A flight controller with a motion sensor hangs on four soft grommets, and vibration must not reach it. Design the spacer that runs through each grommet, so that tightening the screw can't crush the rubber.

Take the lower face of the fixed nut as datum, measuring downward. An M2 screw, 8 mm long with a 3.5 mm head, comes from below into this nut, which is 2.3 mm deep; the screw mustn't stand out of its top. The grommet has a 3 mm bore, is 5 mm outside and 6 mm long when free. It should be held without rattle, yet stay soft. Lamps on the board's underside begin 2.7 mm from the screw's axis.

The board weighs about 5 g and sees 20 g in a bump, so all four together carry 1 N. We need 12,000 a year.

The screw should clamp metal to metal, which makes the squeeze on the rubber a fixed length and not a matter of feel. A flanged sleeve does that. It is turned from 6061 aluminium bar in one chucking, which suits a small round part with a through bore.

The neck is 3 mm outside, to fit the grommet, and 5.3 mm long. The 6 mm grommet is therefore squeezed by 0.7 mm, about 12%: enough to stop rattle while leaving it soft. The 2.2 mm bore clears the screw and leaves a 0.4 mm wall.

The screw head alone would overlap the rubber by only 0.25 mm all round. A flange 4.2 mm across and 0.6 mm thick raises that to 0.6 mm and still stays 0.6 mm from the lamps. Total length is 5.9 mm, so the screw ends 0.2 mm inside the nut's top. A small chamfer leads the neck through the grommet.

The part in build123d (millimetres):

```python
"""Grommet sleeve. Runs through a grommet and seats on the flush nut: the screw clamps metal, and the rubber is squeezed by a set amount.
Here z = 0 is the flange's lower face, under which the screw's head sits, and z runs up: the nut's lower face, the brief's datum, is at z = 5.9."""

from build123d import *

M2_CLEAR = 2.2
PLATE_T, PLATE_Z = 2, 21.4
PLATE_TOP = PLATE_Z + PLATE_T
NUT_L = 2.3
BOARD_Z = 17.4
GROMMET_LOW = 1.6
NECK_D, NECK_CHAMFER, FLANGE_D, FLANGE_T = 3, 0.15, 4.2, 0.6  # sleeve in each grommet; its flange stays 0.6 from the lamps
NUT_Z, FLANGE_Z = PLATE_TOP - NUT_L, BOARD_Z - GROMMET_LOW - FLANGE_T
FROM_BELOW = (Align.CENTER, Align.CENTER, Align.MIN)

with BuildPart() as sleeve:
    Cylinder(FLANGE_D / 2, FLANGE_T, align=FROM_BELOW)
    Cylinder(NECK_D / 2, NUT_Z - FLANGE_Z, align=FROM_BELOW)
    chamfer(sleeve.edges().sort_by(Axis.Z)[-1], NECK_CHAMFER)
    Hole(M2_CLEAR / 2)

result = sleeve.part
```
